Design the magnet for a twelve-pole generator rotor that turns inside an 82 mm stator bore, with two rows of twelve and 240,000 pieces a year. It is glued to a steel flat 15.4 mm wide, 36.2 mm from the axis, between ribs about 1 mm high, and each row has 10 mm of length. Two magnets end to end must send about 0.26 mWb into the stator and keep at least 0.6 mm clear of it; damp air can reach them, and braking pushes each one sideways with about 10 N.

Two 15 x 9.9 mm faces have to pass 0.26 mWb, an average of 0.26 / (2 x 15 x 9.9) x 1000 = 0.88 T. Ferrite cannot reach half of that, so the magnet is sintered NdFeB. It is ground on every face, and nickel plated because the alloy rusts in damp air.

The back is flat to suit its seat, and 15 mm of width leaves 0.4 mm for glue between the ribs. At 4 mm thick, the middle runs 0.8 mm from the stator.

The top is ground to a 25 mm radius, much tighter than the bore. The edges are only 2.85 mm thick and run about 1.2 mm clear, so the field fades towards each side instead of stopping abruptly. At 9.9 mm long it stays inside its half of the core. The glue sees 10 N on 148 mm², under 0.1 MPa.

CAD program (build123d, mm):

```python
"""Magnet. Loaf section with tumbled edges, magnetised along x; north and south alternate round the rotor."""

from build123d import *

MAGNET_W = 15
MAGNET_L = 9.9
MAGNET_T = 4
CROWN_R = 25

with BuildPart() as magnet:
    with BuildSketch():
        Rectangle(MAGNET_T, MAGNET_W, align=(Align.MIN, Align.CENTER))
        with Locations((MAGNET_T - CROWN_R, 0)):
            Circle(CROWN_R, mode=Mode.INTERSECT)
    extrude(amount=MAGNET_L / 2, both=True)

result = magnet.part
```
